This base carries the front half of a robotic mower, outdoors and under hose jets, 2,000 a year. From the ground under the drive axle (x forward, z up, mm), it meets a 25 pivot spigot with four M4 screws on a 45 circle at x 66, z 128, passing 14 N m in pitch; a 71 cutter cup sliding upright at x 176 on 8 mm rods at x 200, y ±50; a lift screw's 19 bearing at x 238; two caster stems, 12 across, in bushes 14 across at x 329, y ±160, flanged at z 110 and 150, one carrying 90 N at 29 off its axis; and bumper posts at x 395, y ±23, z 137. A cover closes on sponge at z 154, blades sweep a 250 circle round the cup, 65 high at the top of its 45 travel, and two 61.5 × 131 × 10 steel plates with a sensor board must lie low between the casters. Two blade guards hang under the floor at z 122, each on four 3.9 thread-forming screws. The base also carries the lift motor's plate at z 143, two rubber bumper links, two pick-up coils and three small Hall boards.

So many seats in one watertight tray call for an injection moulding, and ASA stands the sun. The outer side walls are 4 mm and floors 3, with 1.5 degrees of draft outside.

The floor follows what lies below it. It is at z 122 over the cutter, at 110 in the wings, and drops to 72 in a belly between the casters, which holds the plates just above the blade plane and, on posts over them, the board at z 114.

The pivot's pitching moment would bend a plain rear wall. Its seat is thickened, and two diagonal ribs lead the load to the side walls.

Each caster stands in a tower reamed through at 14 mm, so that both bushes line up. Their sleeves are 33 mm apart at the middle: 90 × 29 / 33 = 79 N on each. Ribs tie the towers to the walls round them.

A sleeve with a 72 mm bore surrounds the cup, and its spigot below the floor takes a bellows. The bosses that hold the rods also serve as the cup's lower stop. Slides form the pivot's and the bumper's seats.

The part in CadQuery (millimetres):

```python
"""Chassis."""

import math
import cadquery as cq

SIDES = (1, -1)  # left, right
WALL, THIN, DRAFT, CORE_DRAFT = 3, 2.5, 1.5, 0.5
BOSS, PILOT, CLEAR = 8, 3.1, 4.5  # for 3.9 thread-forming screws and M4
SMALL_BOSS = 6
SMALL_PILOT = 2.3
INSERT_HOLE, INSERT_LONG = 5.6, 8  # for M4 heat-set inserts, whose knurl is 6.3 across
LEAD_IN, LEAD_ANGLE, LEAD_ROUND = 2, 18, 0.5  # the mouth of a bore that an O-ring is pushed into: length, angle, radius of both edges


def both(half):
    """A whole outline of (x, y, corner radius) from its left half, listed from front to rear."""
    return half + [(x, -y, r) for x, y, r in reversed(half) if y]


def rect(x0, x1, y0, y1, r=0):
    return [(x1, y0, r), (x1, y1, r), (x0, y1, r), (x0, y0, r)]


def pairs(spots):
    return [(x, side * y, *rest) for x, y, *rest in spots for side in SIDES]


def polar(r, angle):
    return r * math.cos(math.radians(angle)), r * math.sin(math.radians(angle))


def circle_of(r, count, start=0):
    return [polar(r, start + k * 360 / count) for k in range(count)]


def tan(angle):
    return math.tan(math.radians(angle))


HALL_PITCH = 36
JOINT_Z = 128
JOINT_D = 60
PIVOT_D = 25
JOINT_SCREWS = circle_of(22.5, 4, 45)
JOINT_RIB = 2
CHASSIS_RIB_Y, CHASSIS_RIB_HIGH, CHASSIS_RIB_ANGLE = 18, 151, 45
CHASSIS_TOP, CHASSIS_LEDGE, CHASSIS_FLOOR, WING_FLOOR, BELLY_FLOOR, CHASSIS_WALL = 158, 154, 122, 110, 72, 4
CHASSIS_BACK, CHASSIS_FRONT, WING_STEP = 66, 395, 300
WINGS = [(366, 208, 26), (296, 208, 26), (293, 83, 62), (CHASSIS_BACK + 2, 83, 9)]
BASE_PLAN = both([(393, 0, 400), (385, 78, 40)] + WINGS)
COVER_SCREWS = pairs([(104, 68, 186), (256, 68, 186), (360, 106, 176), (308, 185, 182)])  # x, y, height of the joint face
BELLY_PLAN, CHANNEL_PLAN, CHANNEL_FLOOR = rect(297, 372.5, -72.5, 72.5, 12), rect(320, 354, -116, 116, 6), ((72, 96), (120, 106))  # y and z
LIP_DRAINS = pairs([(CHASSIS_BACK + 1, 55), (150, 84), (376, 140)])  # they empty the slot between the lip and the cover
FRONT_TEETH = pairs([(375, 84), (382, 42)])
COILS = pairs([(346, 132)])
SENSOR_AT = (322, 0, 114)
SENSOR_HOLES = pairs([(-10, 53), (10, 16)])
WEIGHTS = 2
WEIGHT_THICK = 10
WEIGHT_SCREWS = pairs([(335, 40)])
WEIGHT_FOOT = BELLY_FLOOR + WALL
WEIGHT_TOP = WEIGHT_FOOT + WEIGHTS * WEIGHT_THICK
WEIGHT_BOSS_TOP = WEIGHT_TOP - 1.5  # short of the washers, so that the screws clamp the plates
SPINDLE_X = 176
CUT_HIGH = 65
CUT_LOW = 20
CUP_R = 35
CUP_TOP = 212
EYE_LONG = 32
SPIGOT_FOOT = 115
ROD_Y = 50
ROD_D = 8
ROD_X = 200
LIFT_X = 238
MODULE = 1
GEAR_TEETH = 40
PINION_TEETH = 20
LIFT_MOTOR_X = LIFT_X + MODULE * (GEAR_TEETH + PINION_TEETH) / 2
LIFT_FOOT = 126
GEAR_Z = 132
PLATE_Z = 143
PLATE_THICK = 2.5
PLATE_SCREWS = pairs([(0, 28), (46, 15)])
PLATE_PINS = pairs([(17, 22)])
PLATE_PIN_D = 4
GUARD_SCREWS = [(84, 78), (176, 78), (291, 82), (299, 156)]
CASTER_X = 329
CASTER_Y = 160
BUSH_SEAT = 14
TOWER_TOP = 150
CASTER_BOARD_Z = 164
BUMPER_Z = 137
POST_Y = 23
GUIDE_SCREW_Y = 38
LINK_Y = 188
LINK_LOW = 130
BUMP_BOARD_AT = (362.5, 0, 120.5)


def outline(points, inset=0, z=0):
    """The closed wire through counter-clockwise corners (x, y, radius), moved inward by inset."""
    corners, edges = [], []
    for k, (x, y, *radius) in enumerate(points):
        here = cq.Vector(x, y, z)
        u = (here - cq.Vector(*points[k - 1][:2], z)).normalized()
        v = (cq.Vector(*points[(k + 1) % len(points)][:2], z) - here).normalized()
        nu, nv = cq.Vector(-u.y, u.x, 0), cq.Vector(-v.y, v.x, 0)
        turn = math.atan2(u.cross(v).z, u.dot(v))
        sense = math.copysign(1, turn)
        here = here + (nu + nv) * (inset / (1 + u.dot(v)))
        r = max(radius[0] - sense * inset, 0.4) if radius and radius[0] else 0
        reach = r * math.tan(abs(turn) / 2)
        centre = here - u * reach + nu * (sense * r)
        middle = centre + (here - centre).normalized() * r if r else here
        corners.append((r, here - u * reach, middle, here + v * reach))
    for k, (r, start, middle, end) in enumerate(corners):
        if r:
            edges.append(cq.Edge.makeThreePointArc(start, middle, end))
        edges.append(cq.Edge.makeLine(end, corners[(k + 1) % len(corners)][1]))
    return cq.Wire.assembleEdges(edges)


def drafted(points, z0, z1, draft=DRAFT, inset=0):
    """A prism that has its outline at z0 and narrows toward z1."""
    if not draft:
        return cq.Solid.extrudeLinear(outline(points, inset, z0), [], cq.Vector(0, 0, z1 - z0))
    return cq.Solid.makeLoft([outline(points, inset, z0), outline(points, inset + abs(z1 - z0) * tan(draft), z1)], True)


def turned(profile):
    """A body of revolution about Z from corners (r, z, radius)."""
    body = cq.Solid.revolve(outline(profile), [], 360, cq.Vector(0, 0, 0), cq.Vector(0, 1, 0))
    return body.moved(cq.Plane.named("XZ").location)


def pin(start, way, length, d, draft=0):
    """A round post or hole that is d across at its start and narrows along its way."""
    start, way = cq.Vector(*start), cq.Vector(*way)
    if draft:
        return cq.Solid.makeCone(d / 2, d / 2 - length * tan(draft), length, start, way)
    return cq.Solid.makeCylinder(d / 2, length, start, way)


def post(x, y, z0, z1, d, draft=0):
    return pin((x, y, z0), (0, 0, z1 - z0), abs(z1 - z0), d, draft)


def group(bodies):
    """Bodies that are joined or cut in one step."""
    return cq.Workplane("XY").newObject(bodies)


FORWARD = cq.Plane.named("YZ").location  # outlines (y, z) drawn out along X


def tower(x, y, z, off, foot=60):
    """A screw's well, from underneath up to its joint face."""
    return post(x, y, z - WALL + off * WALL / THIN, foot, 9.4 + 2 * off, -0.6)


# the outline of a thickened wall with a round top
PIVOT_SEAT = [(30, JOINT_Z - 31), (29, CHASSIS_LEDGE + 1, 20), (-29, CHASSIS_LEDGE + 1, 20), (-30, JOINT_Z - 31)]


def ring_bore(d, deep):
    """A cored bore that an O-ring seals in, with a rounded lead-in at its mouth."""
    r = lambda z: d / 2 - z * tan(CORE_DRAFT)
    mouth = r(LEAD_IN) + LEAD_IN * tan(LEAD_ANGLE)
    return turned([(0, -1), (mouth + LEAD_ROUND, -1), (mouth + LEAD_ROUND, 0), (mouth, 0, LEAD_ROUND), (r(LEAD_IN), LEAD_IN, LEAD_ROUND), (r(deep), deep), (0, deep)])


def flange_holes(centre, bore, screws, wall):
    """A flange's bore, the holes for its inserts, and the pockets that even out the thickened wall between them."""
    place = cq.Plane(origin=centre, xDir=(0, 1, 0), normal=(1, 0, 0)).location
    holes = [ring_bore(bore, 13)] + [post(u, v, 0, INSERT_LONG + 0.5, INSERT_HOLE) for u, v in screws]
    bosses = [post(0, 0, -2, 9, bore + 5, -1)] + [post(u, v, -2, 9, 2 * INSERT_HOLE, -1) for u, v in screws]
    pockets = drafted(wall, -1, 7.5, 1, THIN).translate(cq.Vector(0, -centre[2], 0)).cut(*bosses)
    return [hole.moved(place) for hole in holes + pockets.Solids()]


ROD_FOOT = CHASSIS_FLOOR + WALL
LOWER_STOP = CUP_TOP - EYE_LONG - (CUT_HIGH - CUT_LOW)
BUMPER_SEAT = rect(-58, 58, WING_FLOOR + 4, CHASSIS_TOP - 1, 4)
PLATE_PIN = [(0, CHASSIS_FLOOR + 1 - PLATE_Z), (3.2, CHASSIS_FLOOR + 1 - PLATE_Z), (2.8, 0), (PLATE_PIN_D / 2 - 0.02, 0), (PLATE_PIN_D / 2 - 0.02, PLATE_THICK), (1.4, PLATE_THICK + 1), (0, PLATE_THICK + 1)]
LINK_LUG = (362, 378)  # x of the lug that holds a bumper link


def chassis_form(off):
    """The chassis's outer body, or with off = 1 the room inside it."""
    wall, floor = off * CHASSIS_WALL, off * WALL
    under = (
        cq.Workplane("XZ")
        .polyline([(0, 80), (WING_STEP + 2 + floor, 80), (WING_STEP + floor, CHASSIS_FLOOR + floor), (0, CHASSIS_FLOOR + floor)])
        .close()
        .extrude(230, both=True)
    )
    slopes = [(side * y, z + floor) for side in (-1, 1) for y, z in CHANNEL_FLOOR[::side]]
    channel = drafted(CHANNEL_PLAN, WING_FLOOR + 4, 90, 3, floor).intersect(
        drafted(slopes + [(120, 120), (-120, 120)], 300, 380, 0).moved(FORWARD)
    )
    return (
        cq.Workplane(obj=drafted(BASE_PLAN, CHASSIS_TOP, WING_FLOOR + floor, inset=wall - 2))
        .cut(under)
        .cut(group([post(x, y, CHASSIS_FLOOR + floor, 100, 16 + 2 * floor, -DRAFT) for x, y in pairs(GUARD_SCREWS[-1:])]))  # seats of the guards' outer screws
        .union(group([drafted(BELLY_PLAN, CHASSIS_FLOOR + 4, BELLY_FLOOR + floor, 3, floor)]))
        .union(group([channel]))  # stiffens the wings out to the casters
        .union(group([drafted(rect(CHASSIS_BACK + 1 + wall - floor, CHASSIS_BACK + 40, -35, 35, 6), CHASSIS_FLOOR + 4, JOINT_Z - 33 + floor, inset=floor)]))
        .cut(group([tower(x, y, z, off * THIN) for x, y, z in COVER_SCREWS]))
    )


RIB_ROOM = chassis_form(0.5).val()  # ribs end halfway into the walls


def chassis_end_holes():
    rear = flange_holes((CHASSIS_BACK, 0, JOINT_Z), PIVOT_D + 0.25, JOINT_SCREWS, PIVOT_SEAT)
    front = [pin((CHASSIS_FRONT, side * y, BUMPER_Z), (-1, 0, 0), deep, d, CORE_DRAFT) for side in SIDES for y, d, deep in ((POST_Y, 14.4, 16), (GUIDE_SCREW_Y, PILOT, 11.5))]
    bosses = [pin((CHASSIS_FRONT + 1, side * y, BUMPER_Z), (-1, 0, 0), 12, d, -1) for side in SIDES for y, d in ((POST_Y, 19.6), (GUIDE_SCREW_Y, BOSS))]
    bosses.append(drafted(rect(-GUIDE_SCREW_Y, GUIDE_SCREW_Y, BUMPER_Z - 1.5, BUMPER_Z + 1.5), CHASSIS_FRONT + 1, CHASSIS_FRONT - 11, -1).moved(FORWARD))
    recess = drafted(BUMPER_SEAT, CHASSIS_FRONT + 0.5, CHASSIS_FRONT - 9, 1, WALL).moved(FORWARD)
    recess = recess.cut(drafted(BASE_PLAN, CHASSIS_TOP, WING_FLOOR, inset=-2.2)).cut(*bosses)
    return rear + front + recess.Solids()


def link_slot(side):
    """The T-slot in a wing's lug."""
    x1 = LINK_LUG[1]
    shape = [(x1 + 1, -2), (x1 + 1, 2), (x1 - 3, 2), (x1 - 3, 4.5), (x1 - 7, 4.5), (x1 - 7, -4.5), (x1 - 3, -4.5), (x1 - 3, -2)]
    return drafted(shape, LINK_LOW, CHASSIS_TOP + 1, -0.5).translate(cq.Vector(0, side * LINK_Y, 0))


def caster_ribs(x, y):
    """Ribs that tie a caster's tower to the three walls round it and to the floor inboard."""
    top, side = TOWER_TOP - 4, 1 if y > 0 else -1
    slope = [(side * v, z) for v, z in ((116, WING_FLOOR), (220, WING_FLOOR), (220, top), (150, top), (116, WING_FLOOR + WALL))][::side]
    along = drafted(rect(280, 390, y - 1, y + 1), top, WING_FLOOR, -CORE_DRAFT)
    athwart = drafted(rect(x - 1, x + 1, -230, 230), top, WING_FLOOR, -CORE_DRAFT).intersect(drafted(slope, x - 9, x + 9, 0).moved(FORWARD))
    return [rib.intersect(RIB_ROOM) for rib in (along, athwart)]


def chassis_rib(side):
    """Takes the joint's pitching moment from the pivot's seat to the side wall."""
    rib = drafted(rect(0, 100, -JOINT_RIB / 2, JOINT_RIB / 2), CHASSIS_RIB_HIGH, BELLY_FLOOR, -CORE_DRAFT)
    place = cq.Location(cq.Vector(CHASSIS_BACK + 9, side * CHASSIS_RIB_Y, 0), cq.Vector(0, 0, 1), side * CHASSIS_RIB_ANGLE)
    return rib.moved(place).intersect(RIB_ROOM)


HALL_HOLES = pairs([(0, HALL_PITCH / 2)])

pivot_seat = drafted(PIVOT_SEAT, CHASSIS_BACK + 3, 90, 0).moved(FORWARD).intersect(
    drafted(rect(40, CHASSIS_BACK + 11, -50, 50), JOINT_Z - 32, CHASSIS_LEDGE, 1)
)
rods, towers, guard_screws = pairs([(ROD_X, ROD_Y)]), pairs([(CASTER_X, CASTER_Y)]), pairs(GUARD_SCREWS)
stands = [(LIFT_X + x, y, PLATE_Z, CHASSIS_FLOOR) for x, y in PLATE_SCREWS]
stands += [(x + k * HALL_PITCH / 2, y, CASTER_BOARD_Z, WING_FLOOR) for k in SIDES for x, y in towers]
stands += [(BUMP_BOARD_AT[0], y, BUMP_BOARD_AT[2], BELLY_FLOOR) for _, y in HALL_HOLES]
stands += [(SENSOR_AT[0] + x, y, SENSOR_AT[2], BELLY_FLOOR) for x, y in SENSOR_HOLES]

chassis = chassis_form(0).union(group([
    pin((CHASSIS_BACK, 0, JOINT_Z), (1, 0, 0), 3, JOINT_D - 1),
    drafted(BUMPER_SEAT, CHASSIS_FRONT, CHASSIS_FRONT - 9, 0).moved(FORWARD),
    *[drafted(rect(*LINK_LUG, side * LINK_Y - 8, side * LINK_Y + 8, 2), CHASSIS_TOP, LINK_LOW - WALL, 1) for side in SIDES],
    *[cq.Solid.makeLoft([outline(rect(x - 16.5, x + 5.5, y - 2.2, y + 2.2, 1), 0, WING_FLOOR + 1), outline(rect(x - 5.5, x + 5.5, y - 2.2, y + 2.2, 1), 0.7, 45)], True) for x, y in FRONT_TEETH],
]))
chassis = chassis.cut(group([
    chassis_form(1).val(),
    drafted(BASE_PLAN, CHASSIS_LEDGE, CHASSIS_TOP + 1, -1, -0.3),
    *[link_slot(side) for side in SIDES],
    *[post(x, y, CHASSIS_LEDGE, CHASSIS_TOP + 1, 7, -3) for x, y in LIP_DRAINS],
]))
chassis = chassis.union(group([
    pivot_seat,
    *[chassis_rib(side) for side in SIDES],
    *[tower(x, y, z, THIN, CHASSIS_LEDGE - 2) for x, y, z in COVER_SCREWS],
    *[drafted(rect(CHASSIS_FRONT - 15, CHASSIS_FRONT - 7, y - 4.2, y + 4.2, 2), WING_FLOOR + 1, BUMPER_Z + 4.5, 0.5) for y in (GUIDE_SCREW_Y, -GUIDE_SCREW_Y)],
    *[post(x, y, LOWER_STOP, CHASSIS_FLOOR + 1, ROD_D + 6, -1) for x, y in rods],
    *[post(x, y, TOWER_TOP, WING_FLOOR + 1, 20, -0.7) for x, y in towers],
    *[rib for x, y in towers for rib in caster_ribs(x, y)],
    post(SPINDLE_X, 0, CHASSIS_FLOOR + 18, CHASSIS_FLOOR + 1, 2 * CUP_R + 8.4, -1),  # the motor cup's sleeve
    post(SPINDLE_X, 0, SPIGOT_FOOT, CHASSIS_FLOOR + 1, 2 * CUP_R + 8, -1),
    post(LIFT_X, 0, GEAR_Z - 0.5, CHASSIS_FLOOR + 1, 24, -1),
    drafted(rect(LIFT_MOTOR_X - 1.1, LIFT_MOTOR_X + 1.1, -5, 5, 1), GEAR_Z + 0.4, CHASSIS_FLOOR + 1, -1),  # keeps the pinion on its shaft
    *[turned(PLATE_PIN).translate(cq.Vector(LIFT_X + x, y, PLATE_Z)) for x, y in PLATE_PINS],  # these line the lift plate up with the bearing
    *[post(x, y, top, floor + 1, SMALL_BOSS, -0.5) for x, y, top, floor in stands],
    *[post(x, y, CHASSIS_FLOOR + 16, CHASSIS_FLOOR + 1, BOSS, -1) for x, y in guard_screws],
    *[post(x, y, WEIGHT_BOSS_TOP, BELLY_FLOOR + 1, BOSS, -1) for x, y in WEIGHT_SCREWS],
    *[post(x, y, WING_FLOOR + 13, WING_FLOOR + 1, 20, -1) for x, y in COILS],
]))
chassis = chassis.cut(group([
    *[post(x, y, LOWER_STOP, ROD_FOOT, ROD_D - 0.08) for x, y in rods],
    *[post(x, y, TOWER_TOP, WING_FLOOR, BUSH_SEAT) for x, y in towers],  # reamed through, so that both bushes lie in line
    post(SPINDLE_X, 0, SPIGOT_FOOT, CHASSIS_FLOOR + 19, 2 * CUP_R + 2, -1),
    post(LIFT_X, 0, GEAR_Z, LIFT_FOOT, 19.15),
    post(LIFT_X, 0, LIFT_FOOT, CHASSIS_FLOOR + 2.5, 15),
    *[post(x, y, top, max(floor + WALL, top - 24), SMALL_PILOT, CORE_DRAFT) for x, y, top, floor in stands],
    *[post(x, y, CHASSIS_FLOOR, CHASSIS_FLOOR + 14, PILOT, CORE_DRAFT) for x, y in guard_screws],
    *[post(x, y, WEIGHT_BOSS_TOP, WEIGHT_FOOT, PILOT, CORE_DRAFT) for x, y in WEIGHT_SCREWS],
    *[tower(x, y, z, 0) for x, y, z in COVER_SCREWS],
    *[post(x, y, z, z - 4, CLEAR) for x, y, z in COVER_SCREWS],
    *[post(x, y, WING_FLOOR + 13, WING_FLOOR + WALL, 16.1) for x, y in COILS],
    *[post(x, y, floor, top - 26, 3, CORE_DRAFT) for x, y, top, floor in stands if top - floor > 30],
    *[drafted(rect(CHASSIS_FRONT - 12.6, CHASSIS_FRONT - 8.4, side * GUIDE_SCREW_Y - 1.9, side * GUIDE_SCREW_Y + 1.9, 1), WING_FLOOR, BUMPER_Z - 4, CORE_DRAFT) for side in SIDES],
    *chassis_end_holes(),
]))

result = chassis
```
